Each free-running rear wheel of a pool robot needs a tyre with a running diameter of 190 mm, for wet tiles on floor and wall. From the wheel's inner edge, the rim grows from 173.7 mm diameter at 1.5 mm to 174.8 mm at 39.5 mm; a bead 1.6 mm high lies inboard of it, a 179 mm flange outboard, and two opposite keys, 4 mm wide and 1.3 mm high, run 20 mm inward from the flange. The wheel carries about 1 N under water and up to 50 N on a dry deck, and is scrubbed sideways when the robot turns on the spot. Chlorine and sun are constant; 40,000 a year.

The tyre must hold without glue, so I mould a closed band in TPU, 38 mm wide, with a bore 0.8 mm smaller in radius than the rim. To pass the bead it stretches by 2.8 per cent, which can be done by hand. Bead and flange then hold it sideways, and two slots over the keys stop it creeping round.

The band is about 5 to 6 mm thick under the tread. An 8 mm rib runs round the middle at full diameter, so the wheel rolls evenly between 16 round pads of 18 mm. Pairs of cross cleats stand between the pads, and short ones at the edges beside them. They stay 0.7 mm or more below the running surface, so they bite on uneven ground or when the tread is pressed in.

CAD program (CadQuery, mm):

```python
"""Rear tyre."""

import math
import cadquery as cq

REAR_R = 95
SIDES = (1, -1)
RIM_UNDER_TREAD = 7.6
TYRE_Z, TYRE_WIDTH, TREAD_DEPTH, TREAD_BAND, TREAD_PAD, TYRE_STRETCH = 1.5, 38, 2.8, 8, 18, 0.8
TYRE_KEYS = 2
REAR_PADS = 16
DRAFT = math.tan(math.radians(0.8))


def rod(x, z, length, d, end_d):
    """A cone along x that ends at end_d."""
    return cq.Workplane(obj=cq.Solid.makeCone(d / 2, end_d / 2, length, cq.Vector(x, 0, z), cq.Vector(1, 0, 0)))


def ring_of(count, shape, start=0):
    solid = shape.val()
    axis = cq.Vector(0, 0, 0), cq.Vector(0, 0, 1)
    return cq.Workplane().newObject([solid.rotate(*axis, start + 360 * k / count) for k in range(count)])


def prism(corners, w):
    """An outline in the front view, extruded from -w to w."""
    return cq.Workplane("XZ", origin=(0, w, 0)).polyline(corners).close().extrude(2 * w)


def turned(profile):
    """A profile of (r, z) revolved about z."""
    return cq.Workplane("XZ").polyline(profile).close().revolve(360, (0, 0, 0), (0, 1, 0))


def rim_radius(r, z):
    return r - RIM_UNDER_TREAD - (TYRE_Z + TYRE_WIDTH - z) * DRAFT


def tyre_keys(r, play):
    top = TYRE_Z + TYRE_WIDTH + 0.2
    seat = rim_radius(r, top)
    key = (
        cq.Workplane("XY", origin=(seat - 0.35, 0, top))
        .rect(3.3 + 2 * play, 4 + 2 * play)
        .workplane(offset=-20 - 5 * play)
        .rect(3.3 - 2 * (0.3 - play), 4 - 2 * (0.3 - play))
        .loft(ruled=True)
    )
    return ring_of(TYRE_KEYS, key)


r = REAR_R
pads = REAR_PADS

z0, z1, mid = TYRE_Z, TYRE_Z + TYRE_WIDTH, TYRE_Z + TYRE_WIDTH / 2
bore = [(rim_radius(r, z) - TYRE_STRETCH, z) for z in (z1, z0)]


def cleat(a, b, w):
    return prism([(r - 6, a), (r - 2.1, a), (r - 1.5, a + 1), (r - 1.5, b - 1), (r - 2.1, b), (r - 6, b)], w)


long_cleat = (
    prism([(r - 6, z0 + 0.6), (r - 2.2, z0 + 0.6), (r - 0.7, mid), (r - 2.2, z1 - 0.6), (r - 6, z1 - 0.6)], 1.3)
    .edges("|Y").edges(">>X[1]").fillet(1.5)
    .edges("|Y").edges(">X").fillet(20)
)

band = (
    turned([(r - 5, mid - TREAD_BAND / 2 - 0.7), (r + 1, mid - TREAD_BAND / 2), (r + 1, mid + TREAD_BAND / 2), (r - 5, mid + TREAD_BAND / 2 + 0.7)])
    .union(ring_of(pads, rod(r - 4.6, mid, 5.2, TREAD_PAD + 1.4, TREAD_PAD), start=180 / pads))
    .intersect(turned([(r - 8, z0), (r, z0), (r, mid - 0.6), (r - 0.5, mid), (r, mid + 0.6), (r, z1), (r - 8, z1)]))
    .cut(ring_of(pads, rod(r - 0.9, mid, 2, 3, 6), start=180 / pads))
)

part = turned([(r - TREAD_DEPTH - 1, z0), (r - TREAD_DEPTH, mid), (r - TREAD_DEPTH - 1, z1), *bore]).union(band)
# Pairs of cleats run across between the pads, and a short one stands at each edge beside a pad.
for side in SIDES:
    part = part.union(ring_of(pads, long_cleat, start=side * 42 / pads))
for a, b in ((z0 + 0.6, z0 + 6), (z1 - 6, z1 - 0.6)):
    part = part.union(ring_of(pads, cleat(a, b, 1.2), start=180 / pads))

result = part.cut(tyre_keys(r, 0.1))
```
